A drone's propeller and motor shell turn on this part, which must keep them from lifting off under 110 N of thrust at up to 5,500 rpm; the shell drives the propeller directly, so no drive torque passes through here. Measured up from the lower face of the lower bearing, two bearings with 10 mm bores lie from 0 to 6 and from 20.9 to 26.9 mm with a 14.9 mm sleeve between their inner rings, the shell has a 12 mm bore from 33.4 to 38.4 mm, and the propeller's hub sits on the shell and centres on a 14.2 mm hole. It is wet with spray, can be reached from below for assembly, and 6,000 are needed a year.

Everything here is round and must share one axis, so I turn it from stainless 303 and cut journals, neck and end thread in one chucking.

Thrust passes from top to bottom. The shell pulls up on a 14 mm head, 2.5 mm high, which also centres the hub. A neck of 12.04 mm is pressed into the shell, and its lower shoulder rests on the upper bearing's inner ring. The journal below is a light press fit in both bearings. From below, an M4 screw and a washer draw the rings and the sleeve up against that shoulder. The shaft ends 0.3 mm inside the lower bearing, so the washer bears on the ring and not on the shaft.

Round the M4 thread the journal still has 66 mm² of metal, so 110 N is under 2 MPa. The 10 mm is set by the bearings and keeps the shaft stiff.

CAD program (CadQuery, mm):

```python
"""Motor shaft, head up. The lower bearing's lower face, from which the brief measures, is at Z = 7.6."""

import cadquery as cq

POD_TOP = 9
BEARING_BORE = 10
BEARING_W = 6
PILOT_H = 1.4
LOWER_BEARING_Z, UPPER_BEARING_Z = POD_TOP - PILOT_H, 28.5
BELL_SEAT = 46
SHAFT_NECK_D, SHAFT_HEAD_D = 12, 14

LIP_Z = UPPER_BEARING_Z + BEARING_W
NECK_R, JOURNAL_R, END_SCREW_DEPTH = SHAFT_NECK_D / 2 + 0.018, BEARING_BORE / 2 + 0.002, 14
SHAFT_END = LOWER_BEARING_Z + 0.3  # short of the lower bearing's face, so that the washer bears on the ring
SHAFT_PROFILE = [  # journals for 6900, 10 k5; the neck, 12 s6, is pressed into the bell; the head takes the thrust and pilots the hub
    (0, BELL_SEAT + 2.5), (SHAFT_HEAD_D / 2 - 0.5, BELL_SEAT + 2.5), (SHAFT_HEAD_D / 2, BELL_SEAT + 2), (SHAFT_HEAD_D / 2, BELL_SEAT), (NECK_R, BELL_SEAT), (NECK_R, LIP_Z + 0.3), (NECK_R - 0.3, LIP_Z),
    (JOURNAL_R, LIP_Z), (JOURNAL_R, SHAFT_END + 0.5), (JOURNAL_R - 0.5, SHAFT_END), (0, SHAFT_END)]


def make_motor_shaft():
    shaft = cq.Workplane("XZ").polyline(SHAFT_PROFILE).close().revolve(360, (0, 0), (0, 1))
    end = cq.Workplane("XY", origin=(0, 0, SHAFT_END))
    shaft = shaft.cut(end.circle(4 / 2).extrude(END_SCREW_DEPTH - 4))
    return shaft.cut(end.circle(3.3 / 2).extrude(END_SCREW_DEPTH))


result = make_motor_shaft()
```
